Hair winds itself round the roller of a robot vacuum. Where the air leaves the roller's chamber, a fixed piece should strip it off so the suction takes it.

Datum: the roller's axis, at the middle of the throat.

- The roller's bristles reach 19 mm from the axis and may be touched; its rubber blades reach 18.3 mm and may not. It turns at 1,200 rpm.
- The throat is 56.8 mm wide and runs from 14 to 38.4 mm behind the axis. At least 10 mm of that depth must stay open for air.
- Two posts end 2 mm above the axis, facing down, 21.7 mm behind it and 20 mm either side of the middle. They have 1.75 mm holes for 2.2 mm screws.
- A jam can pull with 13 N at the bristles' tips.
- Yearly need: 300,000.

Nine tines at a pitch of 3.6 mm point at the roller from a flat plate, 47 mm long and 2.5 mm thick. Their tips stop 18.7 mm behind the axis, so they reach 0.3 mm into the bristles and pass the blades by 0.4 mm. Tines 0.3 mm longer would pass them by only 0.1 mm. That is too little: the screws' play in their 2.4 mm holes can shift the comb by 0.1 mm, and moulding tolerances add to it, so such tines could touch the blades. The plate ends 26.2 mm behind the axis, which leaves 12 mm for the air.

Each tine narrows from 2.4 mm at its root to 0.8 mm at its tip, so hair slides off and doesn't wedge. The gaps are deepest in the middle, where the tines are 3.7 mm long. If a jam put all 13 N on one of those, its root would see 19 MPa. Acetal stands that well, and it is slippery and wears little against nylon bristle.

The same jam sets the plate's thickness. It spans 40 mm between its screws and is only 3.8 mm wide behind the middle tine. If the single screws let its ends tilt, 13 N bends it beside that tine with 122 N mm. A plate 1.5 mm thick would see 86 MPa, and acetal yields at about 65; at 2.5 mm it sees 31 MPa. Screws 6.5 mm long still reach 4 mm into the posts.

Being flat, the comb is moulded in one half of a simple tool, gated at its back edge, away from the tines.

The model, in CadQuery:

```python
"""Comb. Strips hair from the bristles at the mouth of the throat. y points ahead and z up; the roller's axis lies at y = 36, z = 18"""

import cadquery as cq

SIDES = (1, -1)  # right, left
SMALL_CLEAR = 2.4
ROLLER_Y = 36
ROLLER_R = 19
COMB_SCREWS, COMB_Z, COMB_REACH = [(s * 20, 14.3) for s in SIDES], 20, 0.3  # its tines reach so far into the bristles, and clear the blades by 0.4
COMB_T = 2.5  # so that the plate stands a jam between its screws

root, tip = 15.6, ROLLER_Y - ROLLER_R + COMB_REACH
tines = [p for k in range(-4, 5) for p in ((-3.6 * k + 1.2, root - 0.5 * (4 - abs(k))), (-3.6 * k + 0.4, tip), (-3.6 * k - 0.4, tip), (-3.6 * k - 1.2, root - 0.5 * (4 - abs(k))))]

comb = (
    cq.Workplane("XY", origin=(0, 0, COMB_Z - COMB_T))
    .polyline([(-23.5, 9.8), (23.5, 9.8), (23.5, 16.6), (17, 16.6), *tines, (-17, 16.6), (-23.5, 16.6)])
    .close()
    .extrude(COMB_T)
    .edges("|Z and (<X or >X)")
    .fillet(1.5)
    .faces(">Z")
    .workplane(origin=(0, 0, COMB_Z))
    .pushPoints(COMB_SCREWS)
    .hole(SMALL_CLEAR)
)

result = comb
```
